Please design the cover for the front of the battery hull. Staff take it off to swap the battery, so it must come away quickly and leave no loose small parts.

Datum: the middle of the hull's lower front edge, on its underside. The hull is a channel 200 mm wide outside, open in front. Its side walls are 91 mm high there, and its top is open for the first 100 mm. The battery's front face lies 65 mm back; plugs and a handle stand in the space before it. The leads climb out of the open top from 80 mm back, so leave that part free.

Two M4 studs point down from the underside, 70 mm either side of the middle and 14 mm back, and stand out 7 mm. Brackets outside the hull leave 200 mm between them.

It carries only its own weight, but gets rain and disinfectant mist. We need 50 a year.

One strip of 2 mm 5052 sheet, laser-cut, bent twice and powder coated, wraps front, top and lower edge without a weld. At 50 a year nothing needs a tool of its own.

The hatch is 199 mm wide, so it stays within the hull's 200 mm and passes between the brackets. Its roof rests on the side walls and reaches 70 mm back: 5 mm past the battery's face, so the plugs are covered, and 10 mm short of the rising leads.

The lower lip runs 28 mm back under the hull. Two slots, 4.5 mm wide and open at the lip's rear edge, take the studs. With the nuts slackened, the hatch slides 16 mm forward and is free, while the nuts stay on their studs. The lip's 2 mm leaves 5 mm of stud for a nut.

The front wall stands 2 mm ahead of the hull's edge.

CAD program (build123d, mm):

```python
"""Hatch. About the hull's lower front edge."""

from build123d import *

CLEAR = {3: 3.4, 4: 4.5, 5: 5.5, 6: 6.6, 8: 9}  # ISO 273 medium
THIN = 2
HULL_HALF = 100
HULL_Y = 260
HULL_Z = 142
HULL_NOSE_Z = 233
HATCH_SCREWS, HATCH_SCREW_Y, HATCH_LIP, HATCH_TOP = 140, -246, 28, 70
CUT = Mode.SUBTRACT


def outline(points, radius=0, plane=Plane.XY):
    """A polygon with one radius for all corners, or one for each."""
    radii = radius if isinstance(radius, list) else [radius] * len(points)
    area = sum(a[0] * b[1] - a[1] * b[0] for a, b in zip(points, [*points[1:], points[0]]))
    with BuildSketch(plane) as sketch:
        Polygon(*(points if area > 0 else points[::-1]), align=None)
        for point, r in zip(points, radii):
            if r:
                fillet(sketch.vertices().sort_by_distance((*point, 0))[0], r)
    return sketch.sketch


def beside(points, t):
    """The line that runs t to the left of this one."""
    lefts = [(Vector(b) - Vector(a)).normalized().rotate(Axis.Z, 90) for a, b in zip(points, points[1:])]
    return [tuple(Vector(p) + (a + b) * (t / (1 + a.dot(b))))[:2] for p, a, b in zip(points, [lefts[0], *lefts], [*lefts, lefts[-1]])]


def folded(points, t, plane):
    """The section of a bent sheet that lies left of the line, with an inside radius of one thickness."""
    turns = [(Vector(b) - Vector(a)).cross(Vector(c) - Vector(b)).Z > 0 for a, b, c in zip(points, points[1:], points[2:])]
    near, far = ([0, *(2 * t if left == outer else t for left in turns), 0] for outer in (True, False))
    return outline([*points, *beside(points, t)[::-1]], near + far[::-1], plane)


front, top = -2 * THIN, HULL_NOSE_Z - HULL_Z + THIN
with BuildPart() as hatch:
    extrude(folded([(HATCH_TOP, top), (front, top), (front, -THIN), (HATCH_LIP, -THIN)], THIN, Plane.YZ), HULL_HALF - 0.5, both=True)
    with BuildSketch():  # open slots: the hatch slides off its slackened nuts
        with Locations([(s * HATCH_SCREWS / 2, HATCH_LIP) for s in (-1, 1)]):
            SlotCenterToCenter(2 * (HATCH_LIP - HATCH_SCREW_Y - HULL_Y), CLEAR[4], rotation=90)
    extrude(amount=-THIN, mode=CUT)

result = hatch.part
```
